- Lies over the battery of a robotic mower, holds it down and carries the main circuit board.
- Datum: the board's centre; x forward, y left.
- Board: six M3 standoffs, 8 mm high, at x ±49 and y 0 and ±80. They clinch into 4.2 mm holes.
- Radio aerial on the board: no metal below it over 18 x 16 mm, centred at x 25, y -81.
- Support: four plastic bosses at x -44 and +40, y ±94, for 3.5 mm screws.
- Battery: 0.37 kg, 68 x 132 mm, centred at x 18. Its top is 2 mm below the tray; a 3 mm foam pad goes between.
- The cutter's round housing ends at x -66.
- The mower needs weight here, ahead of its axle.
- Dry inside, shaken by rough ground. 4,000 a year.

Extra mass is welcome in this place, which settles the material: 2 mm galvanised steel. At 114 x 202 mm it weighs 114 x 202 x 2 x 0.00785 = 0.36 kg before the holes, about as much as the battery itself.

It stays a flat laser-cut blank. The bosses already stand at one height, so no bends are needed, and the sheet is thick enough for clinched standoffs.

The outline covers all ten fixing points and keeps 9 mm from the cutter's housing. Its corners are rounded to 8 mm. The four screw holes are 4 mm, which leaves the 3.5 mm screws some play for the moulded bosses' scatter.

The foam pad is squeezed from 3 to 2 mm, so the battery can't rattle. One 18 x 16 mm window with round corners frees the aerial.

The part in build123d (millimetres):

```python
"""Battery tray. Here x runs from the mower's drive axle, so the board's centre, the brief's datum, lies at x 172."""

from build123d import *

CUT = Mode.SUBTRACT
SIDES = (-1, 1)  # right, left
TRAY_T = 2
TRAY_SIZE = (114, 202)
TRAY_SCREWS = [(128, 94), (212, 94)]
STANDOFF_D = 4.2
MAIN_AT = (172, 0)
MAIN_HOLES = [(-49, 80), (49, 80), (-49, 0), (49, 0)]
RADIO_AT = (25, -76)


def both(points):
    """The points and their twins across the centre line."""
    return [(p[0], side * p[1], *p[2:]) for p in points for side in (SIDES if p[1] else (1,))]


def board_holes(at, holes):
    return [(at[0] + x, at[1] + y) for x, y in both(holes)]


with BuildPart() as tray:
    with BuildSketch():
        with Locations(MAIN_AT):
            RectangleRounded(*TRAY_SIZE, 8)
        with Locations((MAIN_AT[0] + RADIO_AT[0], RADIO_AT[1] - 5)):
            RectangleRounded(18, 16, 3, mode=CUT)  # under the radio's aerial
        with Locations(*both(TRAY_SCREWS)):
            Circle(2, mode=CUT)
        with Locations(*board_holes(MAIN_AT, MAIN_HOLES)):
            Circle(STANDOFF_D / 2, mode=CUT)
    extrude(amount=TRAY_T)

result = tray.part
```
